This is the hub of a road wheel for a rubber-tracked mower; each machine has eight, so plan for 3,200 a year.

All positions are from the wheel's mid-plane. The hub turns on two sealed bearings, 20 × 47 × 14 mm, on a fixed axle between two cheeks whose inner faces are at ±66.6 mm. The bearings' outer faces must stay 4 mm inside the cheeks. Two steel rim dishes, 2.7 mm thick with 56 mm holes, are welded on with their inner faces at ±32 mm. Between them run the track's guide horns, which reach to 35 mm from the axis.

When half the machine drops on one wheel, it takes 4 kN radially. It runs in mud and water.

I need bearing seats inside, shoulders for the dishes outside, and steel that welds, so the hub is turned from thick S235 tube, 60.3 mm outside and 41.3 mm inside. The middle keeps the tube's full diameter: at 30.2 mm radius it clears the horns by almost 5 mm.

From ±32 mm outward it is turned to 55.8 mm. The dishes slide on there and stop against a 2.3 mm shoulder, which sets their spacing. The hub ends at ±62.6 mm, flush with the bearings.

Each seat is 14 mm deep and 46.98 mm wide, a light press on the outer ring, with a chamfered mouth. The wall around it is 4.4 mm. Welding the dishes would pull a finished seat out of round, so the seats are bored to size afterwards and masked for coating. The 4 kN stresses the hub by only a few megapascals.

The model, in CadQuery:

```python
"""Wheel hub."""

import cadquery as cq

GA10 = 3.42
B6204 = (20, 47, 14)
TIGHT_BORE = 0.02
HUB_GAP = 4
RIM_IN = 32
HUB_D = 56
HUB_WAIST = 60.325
HUB_BORE = 41.275
BEAM_W = 140
BEAM_IN = BEAM_W / 2 - GA10
HUB_HALF = BEAM_IN - HUB_GAP


def both_ends(half):
    """A profile that is the same on both sides of z = 0."""
    return half + [(r, -z) for r, z in half[::-1]]


def bearing_seat(face, bearing, bore):
    """From the bore behind a bearing out to the chamfered mouth of its seat."""
    r = (bearing[1] - TIGHT_BORE) / 2
    return [(bore / 2, face - bearing[2]), (r, face - bearing[2]), (r, face - 0.6), (r + 0.6, face)]


HUB_OUTSIDE = [(HUB_D / 2 - 0.6, HUB_HALF), (HUB_D / 2 - 0.1, HUB_HALF - 0.5), (HUB_D / 2 - 0.1, RIM_IN), (HUB_WAIST / 2, RIM_IN)]
HUB_INSIDE = bearing_seat(HUB_HALF, B6204, HUB_BORE)

hub = (
    cq.Workplane("XZ")
    .polyline(both_ends(HUB_INSIDE + HUB_OUTSIDE))
    .close()
    .revolve(360, (0, 0, 0), (0, 1, 0))
)

result = hub
```
